- Housing of a heater that shrinks sleeves over fibre joints. It carries the hot trough and three lids.
- Datum: fibre line z = 0 along x, middle x = 0 (mm).
- Deck at z = -18, 3 thick: 2.9 x 9.5 tapping screws come up through it at x = ±45, y = 1. Cooling air rises from a 16 mm opening at x = -26, y = -1, and must pass the trough and leave.
- Trough: 62 long, 6.1 wide, standing 0.8 above the fibre line. Flanges 8.8 wide with their upper face at z = -2. Springs push it up with about 5 N. It must be free to grow.
- Element under the trough: 200 °C.
- Clamp lids, 12 wide, at x = ±42.5, and a main lid 66 long between them. All turn at y = 6.5, z = 2.4 on 2 mm pins.
- Lid magnets face the body: 4 mm at x = ±42.5, y = -5.7, and 3 mm at x = 0, y = -6.8. Each needs a partner 2 thick.
- A canopy wall stands at y = -10.3. The deck ends at y = 12.7.
- 2,500 a year.

With a 200 °C element inside, most housing plastics would soften. PPS with 40 % glass keeps its shape there and can be moulded with lugs and bosses in one piece.

The body is a box, 105 x 20 x 18 mm, open below, with 2 mm walls. Its top has a slot of 62.6 x 7 mm. The trough comes up through it from below, and the springs hold its flanges against the underside. Nothing clamps it, so it can grow.

Two bosses take the screws from the deck. Lugs 2.9 mm thick flank each clamp lid. Their holes are drilled from the ends in line, so one pin a side carries a clamp lid and one end of the main lid. Three magnet pockets go right through the 2 mm top. Below them is only a ledge on the front wall, 0.7 mm wide in the 4 mm magnets' pockets and 1.3 mm in the other, so the magnets must be bonded in, with a 250 °C silicone adhesive.

Three notches, 7 x 6 mm, in the foot of the rear wall let the air out. They lie in the half away from the inlet, so it must sweep along the trough.

The model, in CadQuery:

```python
"""Heater body."""

from math import radians, tan
import cadquery as cq

SHUT_OFF = 3  # draft of notches, where the halves of a mould shut on each other
DECK = 98
LID_WIDTH = 12
LID_PLAY = 0.25
LID_LUG = 2.9
LID_HINGE = (6.5, 2.4)
LID_MAGNET = -5.7
MAGNET = (4, 2)
HEATER_Z = 116
HEATER = (105, 20)
HEATER_WALL = 2
CLAMP_X, HEATER_SCREWS = 42.5, [(x, 1) for x in (-45, 45)]
TROUGH_LENGTH, TROUGH_FLOOR = 62, -1.7  # a 60 mm sleeve lies on the floor with its fibre straight
HOOD_MAGNET = (0, -6.8)
HEATER_VENTS, ELEMENT = (8, 17.5, 27), (TROUGH_LENGTH, 5, 0.6)
ELEMENT_Z = TROUGH_FLOOR - 1 - ELEMENT[2]


def blocks(points, z, width, length, height, radius, draft=1):
    """Round-cornered blocks on z that narrow by their draft; they hang down if the height is negative."""
    solids = (
        cq.Workplane("XY")
        .pushPoints(points)
        .rect(width, length)
        .extrude(abs(height), taper=draft)
        .edges("not (|X or |Y)")
        .fillet(radius)
    )
    if height < 0:
        solids = solids.mirror("XY")
    return solids.translate((0, 0, z))


def peg(diameter, height, draft=1):
    """A round boss or core pin on z = 0 that narrows by its draft; it hangs down if the height is negative."""
    top = diameter / 2 - abs(height) * tan(radians(draft))
    way = cq.Vector(0, 0, 1 if height > 0 else -1)
    return cq.Workplane(obj=cq.Solid.makeCone(diameter / 2, top, abs(height), cq.Vector(0, 0, 0), way))


LUG_X = LID_WIDTH / 2 + LID_PLAY + LID_LUG / 2
HEATER_HEIGHT = HEATER_Z - DECK
HEATER_MAGNETS = [(x, LID_MAGNET) for x in (-CLAMP_X, CLAMP_X)]


def heater_form(inset, edge=0):
    form = blocks(
        [(0, 0.5)], -HEATER_HEIGHT,
        HEATER[0] - 2 * inset, HEATER[1] - 2 * inset, HEATER_HEIGHT - inset, 1.2, 1.5,
    )
    if edge:
        form = form.faces(">Z").edges().fillet(edge)
    return form


def heater_room():
    """The inside, rounded but for the ledges on which the magnets sit, with the notches by which the fan's air leaves."""
    ledges = blocks(
        [HOOD_MAGNET, *HEATER_MAGNETS], 0, MAGNET[0] + 0.6, 2 * MAGNET[0], -2 * HEATER_WALL, 0.5
    ).intersect(heater_form(HEATER_WALL))
    vents = blocks([(x, HEATER[1] / 2) for x in HEATER_VENTS], -HEATER_HEIGHT, 7, 6, 6, 1, SHUT_OFF)
    return heater_form(HEATER_WALL, HEATER_WALL / 2).union(ledges).union(vents)


body = heater_form(0).cut(heater_room())
body = body.union(
    blocks([(way * (TROUGH_LENGTH / 2 + 1), 0.5) for way in (-1, 1)], -1, 1.3, HEATER[1] - 3, ELEMENT_Z, 0.3)
)
for x, y in HEATER_SCREWS:
    body = body.union(peg(6.2, HEATER_WALL - HEATER_HEIGHT, 0.5).translate((x, y, -HEATER_WALL)))
    body = body.cut(peg(2.45, HEATER_HEIGHT - HEATER_WALL, 0.5).translate((x, y, -HEATER_HEIGHT)))
body = body.cut(blocks([(0, 0)], 0, TROUGH_LENGTH + 0.6, 7, -HEATER_WALL, 0.2))

# a hinge lug, rounded at two opposite corners
lug = (
    cq.Workplane("XY")
    .rect(LID_LUG, 5)
    .extrude(2 * LID_HINGE[1], taper=0.5)
    .edges("not (|X or |Y)")
    .filter(lambda e: e.Center().x * e.Center().y > 0)
    .fillet(0.4)
)
for way in (-1, 1):
    for x in (-LUG_X, LUG_X):
        body = body.union(lug.translate((way * CLAMP_X + x, LID_HINGE[0], 0)))

body = body.cut(
    cq.Workplane("XY").pushPoints(HEATER_MAGNETS).circle(MAGNET[0] / 2 + 0.1).extrude(-HEATER_WALL)
)
body = body.cut(cq.Workplane("XY").pushPoints([HOOD_MAGNET]).circle(1.55).extrude(-HEATER_WALL))

# the hinge pins' holes, through all lugs
body = body.cut(cq.Workplane("YZ").center(*LID_HINGE).circle(2 / 2).extrude(HEATER[0] / 2, both=True))

result = body
```
